This link joins shoulder and elbow of a welding robot. Two parallel joint axes lie 580 mm apart, and the output faces of both reducers lie in one plane. The shoulder's output is 130 mm across with nine M10 threads on a 100 mm circle; the elbow's is 94 mm with nine M8 on 74 mm. Both reducer cases turn 5 mm behind that plane. The shoulder brings 600 N m, 1,500 at peak; the elbow 230 and 612. The forearm's centreline runs 80 mm behind the plane, so it also twists the link. Hoses run along the front under a cover, 330 x 78 mm, centred 275 mm from the shoulder. Both reducers are greased from the front, on their axes. A cap with four M5 screws closes each hub there. A lug stops the link on the turret that carries the shoulder, at 160°, 3° past the end of its swing, and a dimple in each hub's edge marks the joint's zero. 40 a year.

Bending and twist together call for a closed, hollow link with a round hub at each end. At 40 a year a sand casting gives that from a simple pattern. Iron is over half again as stiff as aluminium, and this close to the shoulder its weight costs little torque.

The walls are 7 mm. In the middle the link is about 100 by 64 mm; even the full 1,500 N m would cause only some 35 N/mm² there. Each hub has a 20 mm floor for the reducer's screws and a 4 mm deep pilot that centres on the output, 1 mm short of the turning case. Openings of 126 and 96 mm in front let a driver reach the screws and carry the core in the mould. An M6 hole on each axis takes the grease.

The mould parts through both hub axes, with 1 to 2° of draft and about 3 mm of stock on machined faces. A milled pad with four M4 threads seats the hose cover.

The model, in FreeCAD:

```python
"""Upper arm. The shoulder's axis is the Y axis, and the elbow's lies at z = 580. The plane of the reducers' output faces is y = -80; the front looks toward -y, and y = 0 is the forearm's centreline."""

import math
import FreeCAD as App
import Part
from FreeCAD import Vector

X, Y, Z = Vector(1, 0, 0), Vector(0, 1, 0), Vector(0, 0, 1)


def on(origin, out=Z, x=None):
    """A place on a face: its z points out of the metal."""
    x = x or (Y if abs(out.x) > 0.9 else X)
    return App.Placement(Vector(*origin), App.Rotation(x, out.cross(x), out, "ZXY"))


def pos(x, y, z):
    return App.Placement(Vector(x, y, z), App.Rotation())


def ring(place, circle, count, start=0):
    return [place * App.Placement(Vector(0, 0, 0), App.Rotation(Z, start + k * 360 / count)) * pos(circle / 2, 0, 0) for k in range(count)]


def grid(place, xs, ys):
    return [place * pos(x, y, 0) for x in xs for y in ys]


def both(size):
    return -size, size


LEAD_IN = 0.5
PITCH = {4: 0.7, 5: 0.8}
TAP_DRILL = {4: 3.3, 5: 4.2}
CLEAR = {8: 9, 10: 11}
J2_GEAR = dict(carrier=130, out_circle=100, out_screw=10, out_count=9)
J3_GEAR = dict(carrier=94, out_circle=74, out_screw=8, out_count=9)
UPPER_ARM_L = 580
STOCK, DRAFT, VENT_D = 3, 2, 7.5
CARRIER_Y = -80
SHOULDER_R = 100
UPPER_ARM = [(-100, -165, -84, -100, 100, 4, 0), (12, -167, -84, -99, 99, 4, 0), (75, -169, -89, -79, 79, 3.5, 0), (155, -169, -102, -56, 56, 3.2, 0),
             (290, -169, -105, -50, 50, 3.2, 0), (430, -169, -103, -52, 52, 3.2, 0), (520, -168, -89, -68, 68, 3.5, 0), (570, -166, -84, -76, 76, 4, 0), (656, -164, -84, -76, 76, 4, 0)]
UPPER_ARM_ENDS, UPPER_ARM_WALL = dict(start=100, end=76), 7
HUB_IN = -76
HUB_FLOOR = -100
HUB_OUT = -172
HUBS = dict(z=0, gear=J2_GEAR, boss=154, opening=126), dict(z=UPPER_ARM_L, gear=J3_GEAR, boss=122, opening=96)
HUB_INLETS = [on((0, HUB_FLOOR, hub["z"]), -Y) for hub in HUBS]
HOSE_COVER_L, HOSE_COVER_Z = 330, 275
HOSE_COVER_AT = on((0, HUB_OUT, HOSE_COVER_Z), -Y, Z)
HOSE_COVER_HOLES = grid(HOSE_COVER_AT, both(140), both(33))
STOP_LUG_AT, STOP_LUG = (0, -122, 155), (26, 44, 88)
UPPER_ARM_VENTS = [on((x, HUB_OUT, z), -Y) for x in both(11) for z in (92, 480)]  # under the hoses
ELBOW_R = 76
MARK_D, MARK_DEPTH, HUB_MIDDLE = 3.5, 3, -125
MARKS = [on((-r, HUB_MIDDLE, hub["z"]), -X) for r, hub in zip((SHOULDER_R, ELBOW_R + 0.5), HUBS)]


def spline(points, start, end):
    """A smooth cubic through the points at parameters 0, 1, 2 and so on, with the given derivatives at its ends."""
    last = len(points) - 1
    slopes = [start, *((b - a) * 0.5 for a, b in zip(points, points[2:])), end]
    for _ in range(30):
        for i in range(1, last):
            slopes[i] = ((points[i + 1] - points[i - 1]) * 3 - slopes[i - 1] - slopes[i + 1]) * 0.25
    after = [p + m * (1 / 3) for p, m in zip(points, slopes)]
    before = [p - m * (1 / 3) for p, m in zip(points, slopes)]
    poles = [points[0], after[0], *(after[i] * 2 - before[i + 1] for i in range(1, last)), before[last], points[last]]
    curve = Part.BSplineCurve()
    curve.buildFromPolesMultsKnots(poles, [4] + [1] * (last - 1) + [4], [float(k) for k in range(last + 1)], False, 3)
    return curve.toShape()


def loft_section(x, y0, y1, z0, z1, n, mid, slope):
    """The outline across the arm at height x: y0 to y1 wide at mid, z0 to z1 along -X. n: 2 an ellipse, 3 full, 6 nearly square. Both halves lean in from mid by slope, the draft."""
    y, half, edges = (y0 + y1) / 2, (y1 - y0) / 2, []
    for high in (z1 - mid, z0 - mid):
        lean = min(slope * abs(high), 0.6 * half)
        turns = [k * math.pi / 400 for k in range(401)]
        rise = [abs(math.sin(t)) ** (2 / n) if 0 < k < 400 else 0 for k, t in enumerate(turns)]
        fine = [Vector(-(mid + high * r), y + (half - lean * r) * math.copysign(abs(math.cos(t)) ** (2 / n), math.cos(t)), x) for t, r in zip(turns, rise)]
        run = [0]
        for a, b in zip(fine, fine[1:]):
            run.append(run[-1] + (b - a).Length)
        points = [fine[0]]
        for k in range(1, 12):
            s = run[-1] * k / 12
            i = max(j for j, r in enumerate(run) if r <= s)
            points.append(fine[i] + (fine[i + 1] - fine[i]) * ((s - run[i]) / (run[i + 1] - run[i])))
        points.append(fine[-1])
        ways = [Vector(-way * high, -lean, 0).normalize() * (run[-1] / 12) for way in (1, -1)]
        edges.append(spline(points, *ways))
    return Part.Wire(edges)


def rounded(s, depth):
    """Rows that close the end s over depth with a barrel about y."""
    x, y0, y1, z0, z1, n, mid = s
    return [(x + depth * (1 - math.sqrt(1 - f * f)), y0, y1, mid + (z0 - mid) * f, mid + (z1 - mid) * f, n, mid)
            for f in (0.12, 0.2, 0.3, 0.4, 0.5, 0.6, 0.7, 0.8, 0.87, 0.93, 0.97, 0.99, 1)]


def even(rows):
    """Rows at even steps, on curves that pass through the given ones and never overshoot them: a loft through uneven sections bulges."""
    steps = [math.hypot(b[0] - a[0], max(abs(v - u) for u, v in zip(a[1:5], b[1:5]))) for a, b in zip(rows, rows[1:])]
    rates = [[(v - u) / h for u, v in zip(a, b)] for a, b, h in zip(rows, rows[1:], steps)]
    slopes = [rates[0], *([2 * p * q / (p + q) if p * q > 0 else 0 for p, q in zip(a, b)] for a, b in zip(rates, rates[1:])), rates[-1]]
    out, count = [], min(max(round(sum(steps) / 15), 20), 40)
    for i in range(count):
        s, k = i * sum(steps) / (count - 1), 0
        while k < len(steps) - 1 and s > steps[k]:
            s, k = s - steps[k], k + 1
        t, h = s / steps[k], steps[k]
        out.append([(1 + 2 * t) * (1 - t) ** 2 * a + t * (1 - t) ** 2 * h * p + t * t * (3 - 2 * t) * b + t * t * (t - 1) * h * q
                    for a, b, p, q in zip(rows[k], rows[k + 1], slopes[k], slopes[k + 1])])
    return out


def laid(rows, wall, start, end):
    if wall:
        given = rows

        def slope(k, i):
            a, b = given[max(k - 1, 0)], given[min(k + 1, len(given) - 1)]
            return (b[i] - a[i]) / (b[0] - a[0])

        rows = [(r[0], *(r[i] + wall * math.hypot(1, slope(k, i)) * (1 if i % 2 else -1) for i in range(1, 5)), *r[5:]) for k, r in enumerate(given)]
    for way, depth in ((1, start), (-1, end)):
        first, rest = (rows[0], rows[1:]) if way > 0 else (rows[-1], rows[-2::-1])
        first = (first[0] + way * wall, *first[1:])
        rows = (rounded(first, way * max(depth - wall, 1)) + rest)[::way]
    return even(rows)


def body(rows, wall=0.0, start=0, end=0, draft=1.5):
    """A smooth solid along Z through rows (x, y0, y1, z0, z1, n, mid), where x runs along Z and z along -X.
    start, end: the depth over which that end is closed, inside the first or last x; the next row lies further in than depth.
    With wall: the room inside."""
    rows = laid(rows, wall, start, end)
    near = [(rows[max(k - 1, 0)], rows[min(k + 1, len(rows) - 1)]) for k in range(len(rows))]
    steep = [min(math.hypot(1, max(abs(b[1] - a[1]), abs(b[2] - a[2])) / (b[0] - a[0])), 4) for a, b in near]
    sections = [loft_section(*r, math.tan(math.radians(draft)) * s) for r, s in zip(rows, steep)]
    return Part.makeLoft(sections, True, False, False, 8)


def drill(places, d, depth):
    hole = Part.makeCylinder(d / 2, depth, Vector(0, 0, -depth))
    return [hole.transformed(place.toMatrix()) for place in places]


def tap(part, places, size, depth):
    """Blind threads, drilled three pitches deeper."""
    part = part.cut(drill(places, size, depth))
    return part.cut(drill(places, TAP_DRILL[size], depth + 3 * PITCH[size]))


def pin_holes(places, d, depth):
    """Blind holes that end in the drill's point."""
    point = Part.makeCone(0, d / 2, 0.3 * d, Vector(0, 0, -depth - 0.3 * d))
    hole = Part.makeCylinder(d / 2, depth, Vector(0, 0, -depth)).fuse(point)
    return [hole.transformed(place.toMatrix()) for place in places]


def seat(at, d, depth, lead=0):
    """A machined bore or round face; one with a lead-in is a fit, H7."""
    tool = Part.makeCylinder(d / 2, depth, Vector(0, 0, -depth))
    if lead:
        tool = tool.fuse(Part.makeCone(d / 2, d / 2 + lead, lead, Vector(0, 0, -lead)))
    return tool.transformed(at.toMatrix())


def rounded_rectangle(w, h, r, z):
    x, y = w / 2 - r, h / 2 - r
    k = r * math.sqrt(0.5)
    return Part.Wire([
        Part.LineSegment(Vector(x + r, -y, z), Vector(x + r, y, z)).toShape(),
        Part.Arc(Vector(x + r, y, z), Vector(x + k, y + k, z), Vector(x, y + r, z)).toShape(),
        Part.LineSegment(Vector(x, y + r, z), Vector(-x, y + r, z)).toShape(),
        Part.Arc(Vector(-x, y + r, z), Vector(-x - k, y + k, z), Vector(-x - r, y, z)).toShape(),
        Part.LineSegment(Vector(-x - r, y, z), Vector(-x - r, -y, z)).toShape(),
        Part.Arc(Vector(-x - r, -y, z), Vector(-x - k, -y - k, z), Vector(-x, -y - r, z)).toShape(),
        Part.LineSegment(Vector(-x, -y - r, z), Vector(x, -y - r, z)).toShape(),
        Part.Arc(Vector(x, -y - r, z), Vector(x + k, -y - k, z), Vector(x + r, -y, z)).toShape(),
    ])


def slab(w, h, start, end, corner, at, taper=0):
    foot = rounded_rectangle(w, h, corner, start)
    if taper:
        inset = (end - start) * math.tan(math.radians(taper))
        solid = Part.makeLoft([foot, rounded_rectangle(w - 2 * inset, h - 2 * inset, corner - inset, end)], True, True)
    else:
        solid = Part.Face(foot).extrude(Vector(0, 0, end - start))
    return solid.transformed(at.toMatrix())


def gable(d, start, end, z):
    """Both ends run to a ridge on the parting, for draft; the pull is along x."""
    half = d / 2 + 1
    ridge = half * math.tan(math.radians(DRAFT / 2))
    points = [(-half, start), (0, start - ridge), (half, start), (half, end), (0, end + ridge), (-half, end), (-half, start)]
    return Part.Face(Part.makePolygon([Vector(x, y, z - d) for x, y in points])).extrude(Vector(0, 0, 2 * d))


def lying_boss(d, start, end, z):
    """A cast boss whose axis lies in the parting."""
    return Part.makeCylinder(d / 2, end - start + 10, Vector(0, start - 5, z), Y).common(gable(d, start, end, z))


def carrier_holes(gear, at):
    return ring(at, gear["out_circle"], gear["out_count"])


def cap_holes(hub, at):
    return ring(at, (hub["boss"] + hub["opening"]) / 2, 4, 45)


PRINT_L = 40  # length of a core's print


def upper_arm_skin():
    part = body(UPPER_ARM, **UPPER_ARM_ENDS)
    for hub in HUBS:
        part = part.fuse(lying_boss(hub["boss"], HUB_OUT - STOCK, HUB_IN + STOCK, hub["z"]))
    for side in (-1, 1):  # pad under the hose cover
        part = part.fuse(slab(26, HOSE_COVER_L + 10, 0, 41, 4, on((0, HUB_OUT + 9, HOSE_COVER_Z), X * side), taper=DRAFT))
    part = part.fuse(slab(*STOP_LUG[:2], 30, STOP_LUG[2], 6, on(STOP_LUG_AT, X), taper=DRAFT))
    return part.removeSplitter()


def upper_arm_cores():
    room = body(UPPER_ARM, UPPER_ARM_WALL, **UPPER_ARM_ENDS)
    for hub in HUBS:
        room = room.cut(lying_boss(hub["boss"] + 70, HUB_FLOOR - 2, HUB_IN, hub["z"]))
        room = room.cut(lying_boss(hub["boss"] - 4, HUB_OUT, HUB_OUT + 20, hub["z"]))
        room = room.fuse(lying_boss(hub["opening"] - 2 * STOCK, HUB_OUT - PRINT_L, HUB_OUT + 30, hub["z"]))
    return room.removeSplitter()


part = upper_arm_skin().cut(upper_arm_cores())
part = part.cut(slab(HOSE_COVER_L + 14, 110, 0, 7, 10, HOSE_COVER_AT))  # pad
for hub in HUBS:
    z = hub["z"]
    part = part.cut(seat(on((0, HUB_OUT - 7, z), -Y), hub["boss"] + 10, 7))  # rim
    part = part.cut(seat(on((0, HUB_IN + 7, z), Y), hub["boss"] + 10, 7))  # face
    part = part.cut(seat(on((0, HUB_IN, z), Y), hub["gear"]["carrier"], HUB_IN - CARRIER_Y, LEAD_IN))  # pilot
    part = part.cut(seat(on((0, HUB_OUT, z), -Y), hub["opening"], HUB_FLOOR - HUB_OUT))  # opening
part = part.removeSplitter()
part = part.cut(drill(UPPER_ARM_VENTS, VENT_D, HUB_IN - HUB_OUT))
part = part.cut(drill(HUB_INLETS, 6, CARRIER_Y - HUB_FLOOR))
part = part.cut(pin_holes(MARKS, MARK_D, MARK_DEPTH))
for hub in HUBS:
    gear = hub["gear"]
    part = part.cut(drill(carrier_holes(gear, on((0, CARRIER_Y, hub["z"]), Y)), CLEAR[gear["out_screw"]], CARRIER_Y - HUB_FLOOR))
    part = tap(part, cap_holes(hub, on((0, HUB_OUT, hub["z"]), -Y)), 5, 10)
part = tap(part, HOSE_COVER_HOLES, 4, 8)

result = part.removeSplitter()
Part.show(result)
```
